Design the bracket that holds one servo in a walking robot's hip. Two of them join back to back, one turned 90 degrees, for the yaw and the lift servo. Left and right hips must use the same piece: 9,600 a year.

Datum: middle of the ear-hole pattern, in the ears' underside; x along the case, y across, z up.

- Case 40.5 x 20 mm, reaching to z = -27. Ear holes for M4 on 49.5 x 10 mm. Shaft at x = 10.5 or -10.5.
- The joint between the two brackets lies at y = -14.8, centred on the shaft's line at z = -16.5.
- Under the yaw shaft an M3 axle screw points down. Its head is 1.65 mm high.
- A fixed plate lies at z = -32.4 under the yaw servo; the hip turns over it. Its edge is rounded, 12.5 mm from the yaw shaft's axis, and the lift bracket's lower end passes outside it.

Drag load, on the lift bracket, which stands on end: 9 N along the lift shaft (z), at a foot 134 mm outboard of the case's middle (y) and 44 mm from the datum along x, on the shaft's side.

At 9,600 a year this piece earns a progressive die. It is pierced, trimmed and folded from soft 2 mm aluminium 6061, with inside bends of 2 mm, and then hardened to T6. The quench can warp it, so each piece is straightened and gauged before it is aged.

The web's inner face is 2.8 mm from the case, room for a 2.4 mm M3 screw head. The bottom flange ends at z = -31.5, 0.9 mm over the plate. Above it, 2.5 mm is free under the case, and the axle's head takes 1.65.

Four M3 holes on a 12 mm square match themselves after a quarter turn, so two brackets bolt together at 90 degrees. The square is repeated at x = ±10.5, as are the axle holes. That makes one piece serve both hands.

Two 8.5 mm tabs carry the ears, with slots beside their bends. At the inner ear holes 4.2 mm of each is left, and the foot load bends them by 9 x (134 + 5) / (8.4 x 2² / 6) = 223 MPa. That is why the sheet is 6061: 5052-H32 needs no hardening, but it yields at about 160 and would miss this load by 40%. 6061-T6 yields at 240, which leaves 7%. The sum shares the load evenly between the tabs, but the foot stands to the shaft's side and the nearer tab may take more. A pull test of hardened pieces is due all the same. A crest and some spare holes complete the web.

The part in CadQuery (millimetres):

```python
"""Hip bracket."""

import math

import cadquery as cq

M3_HOLE, M4_HOLE = 3.2, 4.3
SHAFT_OFFSET = 10.5
EAR_PITCH = (49.5, 10)
BRACKET_T, BRACKET_BEND, BRACKET_CORNER = 2, 2, 2  # aluminium 6061, folded soft, then hardened to T6
BRACKET_L, BRACKET_H, BRACKET_BACK, BRACKET_FRONT = 58, 31.5, 14.8, 11.5
SERVO_OPENING, FLANGE_L, FLANGE_PITCH = 41, 41, 7
CREST_L, CREST_H = 36, 5
MATE_DROP, MATE_SQUARE, MATE_HOLE = 16.5, 12, 8
END_HOLE = (24.5, 22)


def corners(x, y):
    return [(i * x, j * y) for i in (-1, 1) for j in (-1, 1)]


FLANGE_HOLES = [((k - 2.5) * FLANGE_PITCH, 0) for k in range(6)] + corners(SHAFT_OFFSET, FLANGE_PITCH)
TAB_HOLES = corners(EAR_PITCH[0] / 2, EAR_PITCH[1] / 2)
MATE_CENTRES = [(way * SHAFT_OFFSET, -MATE_DROP) for way in (-1, 1)]
WEB_HOLES = [(x + i, z + j) for x, z in MATE_CENTRES for i, j in corners(MATE_SQUARE / 2, MATE_SQUARE / 2)] + [(way * END_HOLE[0], -END_HOLE[1]) for way in (-1, 1)]
BEND_OUT = BRACKET_BEND + BRACKET_T
TAB_W = (BRACKET_L - SERVO_OPENING) / 2
RELIEF_DEPTH = BEND_OUT + 2.5

bend_y = BEND_OUT - BRACKET_BACK
tab_x = (SERVO_OPENING + TAB_W) / 2


def web_plane():
    return cq.Workplane("XZ", origin=(0, -BRACKET_BACK, 0))


def folded_arm(x, width, z, up):
    """A bend and the flat arm that runs forward from it, with its outer face at z."""
    bend_z = z - up * BEND_OUT
    diagonal = math.sqrt(0.5)
    return (
        cq.Workplane("YZ", origin=(x, 0, 0))
        .moveTo(bend_y - BEND_OUT, bend_z)
        .threePointArc((bend_y - BEND_OUT * diagonal, bend_z + up * BEND_OUT * diagonal), (bend_y, z))
        .lineTo(BRACKET_FRONT, z)
        .lineTo(BRACKET_FRONT, z - up * BRACKET_T)
        .lineTo(bend_y, z - up * BRACKET_T)
        .threePointArc(
            (bend_y - BRACKET_BEND * diagonal, bend_z + up * BRACKET_BEND * diagonal),
            (bend_y - BRACKET_BEND, bend_z),
        )
        .close()
        .extrude(width / 2, both=True)
        .edges("|Z")
        .edges(">Y")
        .fillet(BRACKET_CORNER)
    )


web = (
    web_plane()
    .center(0, -BRACKET_H / 2)
    .rect(BRACKET_L, BRACKET_H - 2 * BEND_OUT)
    .extrude(-BRACKET_T)
    .edges("|Y")
    .edges("<Z")
    .fillet(BRACKET_CORNER)
)
crest = (
    web_plane()
    .center(0, (CREST_H - BEND_OUT) / 2)
    .rect(CREST_L, CREST_H + BEND_OUT)
    .extrude(-BRACKET_T)
    .edges("|Y")
    .edges(">Z")
    .fillet(CREST_H)
)
reliefs = (
    web_plane()
    .pushPoints([(way * (SERVO_OPENING + CREST_L) / 4, -BEND_OUT) for way in (-1, 1)])
    .slot2D(2 * (RELIEF_DEPTH - BEND_OUT), (SERVO_OPENING - CREST_L) / 2, 90)
    .extrude(-BRACKET_T)
)
mate_holes = web_plane().pushPoints(MATE_CENTRES).circle(MATE_HOLE / 2).extrude(-BRACKET_T)
web_holes = web_plane().pushPoints(WEB_HOLES).circle(M3_HOLE / 2).extrude(-BRACKET_T)
bracket = web.union(crest).cut(reliefs).cut(mate_holes).cut(web_holes)

for x, width, z, up in ((0, FLANGE_L, -BRACKET_H, -1), (-tab_x, TAB_W, 0, 1), (tab_x, TAB_W, 0, 1)):
    holes = (
        cq.Workplane("XY", origin=(0, 0, z))
        .pushPoints(TAB_HOLES if up > 0 else FLANGE_HOLES)
        .circle((M4_HOLE if up > 0 else M3_HOLE) / 2)
        .extrude(-up * BRACKET_T)
    )
    bracket = bracket.union(folded_arm(x, width, z, up).cut(holes))

result = bracket
```
